We need the front and side walls of a floor-standing deposit safe, 800 sets a year. Datum: inner face of the front, centre line, underside of the floor.

Floor and top plates, 501.6 mm square with 3 mm corner radii, are welded inside; the top's upper face is at 1010. The back panel has side returns that end 447 mm behind the datum face, and our walls must meet them edge to edge. Door jambs weld on behind the front; their recess faces stand at 226 mm left and right, and at heights 28 and 700. Above the door a hopper 303 mm wide, between cheeks 308 mm apart, tilts out 65 degrees about a 16 mm rod, 10 mm behind the datum face at height 832. The rod should be hidden from the front as far as the tilting allows. The top plate has a tongue 307.6 mm wide that reaches forward through the front.

Burglars use a short bar at the door's edge. The whole safe must stay under 145 kg. Indoor use.

Front and sides are one S355 sheet, 3 mm thick, with two bends. Separate panels would put two seams 1010 mm long on the front corners; this way the shell's only upright seams are on the sides, on flat metal that a torch reaches. Thicker steel over so large an area would soon use up the mass limit.

The blank is about 1400 x 1010 mm, and the laser cuts both openings before folding. Inside bend radius is 3 mm. The width is 508 mm outside, which leaves 502 mm inside and 0.2 mm a side for the floor and top.

The door opening is 452 x 672 mm, flush with the jambs. That leaves 28 mm stiles, the narrowest strips beside the bar, hence S355. The hopper's mouth is 308 mm wide and open to the top edge, so the top plate's tongue can close it. Its lower edge is at 834, 2 mm above the rod's axis: high enough to hide most of the rod, and still below the flap when that is tilted out.

The part in OpenSCAD (millimetres):

```openscad
// Wrapper. Origin: outer face of the front (3 mm ahead of the brief's datum), centre line, underside of the floor; y runs back, z up.

$fn = 96;

W = 508;
H = 1010;
T = 3;
WRAP_D = 450;                           // the wrapper reaches so far back
DOOR_Z = 364;
RECESS_W = 452;
RECESS_H = 672;
MOUTH_W = 308;
MOUTH_Z = 834;
eps = 0.01;

// Plan with its two front corners rounded
module plan(w, d, r) {
    hull() {
        for (x = [-1, 1] * (w / 2 - r))
            translate([x, r]) circle(r);
        translate([-w / 2, r]) square([w, d - r]);
    }
}

// Cutter through the front sheet, centred on height z
module opening(w, h, r, z) {
    translate([0, T + eps, z])
        rotate([90, 0, 0])
            linear_extrude(T + 2 * eps)
                offset(r) square([w - 2 * r, h - 2 * r], center = true);
}

module inside() {
    translate([0, T]) plan(W - 2 * T, WRAP_D, T);
}

module recess() {
    opening(RECESS_W, RECESS_H, T, DOOR_Z);
}

module mouth() {
    opening(MOUTH_W, 2 * (H - MOUTH_Z), 2, H);
}

// Front and sides in one sheet. The openings have square edges
module wrapper() {
    difference() {
        linear_extrude(H)
            difference() {
                plan(W, WRAP_D, 2 * T);
                inside();
            }
        recess();
        mouth();
    }
}

wrapper();
```
